- Carries a small camera between its pitch motor and a support bearing, and hangs on the roll motor of a drone's gimbal.
- Datum: where the axes cross. x points to the camera's left, y backward, z up.
- Pitch motor: fixed face at x = 23.5, looking outward, with two M2 threads at z = ±6 and a hollow shaft.
- Opposite side: a 3 x 7 x 3 mm bearing on the pitch axis, centred at x = -24.5.
- Roll motor: rotating face at y = 24, looking forward, with two M2 threads at z = ±6 and a hollow shaft.
- One thin lead comes forward out of the roll shaft and must reach the pitch shaft from outside. Bushes are 5 mm across.
- The lens is 17 mm across, reaches 24 mm from the datum, and pitches from 60 degrees up to 135 down.
- Camera: 34 g. 500 units a year.

Holding the camera on both sides keeps the pitch axis true, and that makes the part a U. It is cut by laser from 2 mm 5052-H32 and bent twice at 2 mm inside radius. The limbs are 47 mm apart inside, and the back's inner face is at y = 22.

The strip is 18 mm wide, so it ends 9 mm below the axes. At 135 degrees down the lens's rim comes furthest back at 10 to 12 mm below them, and so it passes under the strip's edge.

The left limb and the back each have a 5 mm hole for a bush and two 2.4 mm screw holes. A further 5 mm hole in the left limb, 14.5 mm behind the pitch axis, lets the lead out to the pitch shaft.

The right limb holds the bearing in a 6.99 mm seat. It is reamed after bending, because the bends decide where the two limbs end up.

The part in CadQuery (millimetres):

```python
"""Roll yoke."""

import cadquery as cq

M2_CLEAR = 2.4
RING_PRESS = 0.01
GIMBAL_ROTOR_T = 5.2
GIMBAL_STATOR_T = 3
GIMBAL_AIR = 0.3
GIMBAL_SCREW = 6
GIMBAL_BUSH = 5
GIMBAL_MOTOR_T = GIMBAL_ROTOR_T + GIMBAL_AIR + GIMBAL_STATOR_T
SHEET_T, BEND_R, STRIP_W = 2, 2, 18
PITCH_X, YOKE_BACK, YOKE_WIRE_Y = 15, 22, 14.5  # the pitch motor lies half inside the camera
YOKE_HALF = PITCH_X + GIMBAL_MOTOR_T
IDLER = (3, 4.3, 7, 3)


def gimbal_holes(plane, depth):
    """The face of a gimbal motor: its hollow shaft and two M2."""
    return (
        plane.circle(GIMBAL_BUSH / 2)
        .pushPoints([(0, GIMBAL_SCREW), (0, -GIMBAL_SCREW)])
        .circle(M2_CLEAR / 2)
        .extrude(depth)
    )


def bent_block(half, back, radius):
    """A block from y = 0 to the back, with its two back corners rounded."""
    return (
        cq.Workplane("XY")
        .box(2 * half, back, STRIP_W, centered=(True, False, True))
        .edges("|Z and >Y")
        .fillet(radius)
    )


r = STRIP_W / 2
right = cq.Workplane("YZ", origin=(YOKE_HALF, 0, 0))
left = cq.Workplane("YZ", origin=(-YOKE_HALF, 0, 0))
back = cq.Workplane("XZ", origin=(0, YOKE_BACK, 0))

yoke = (
    bent_block(YOKE_HALF + SHEET_T, YOKE_BACK + SHEET_T, BEND_R + SHEET_T)
    .cut(bent_block(YOKE_HALF, YOKE_BACK, BEND_R))
    .union(right.circle(r).extrude(SHEET_T))
    .union(left.circle(r).extrude(-SHEET_T))
    .cut(gimbal_holes(right, SHEET_T))
    .cut(gimbal_holes(back, -SHEET_T))
    .cut(left.circle((IDLER[2] - RING_PRESS) / 2).extrude(-SHEET_T))
    .cut(right.center(YOKE_WIRE_Y, 0).circle(GIMBAL_BUSH / 2).extrude(SHEET_T))
)

result = yoke
```
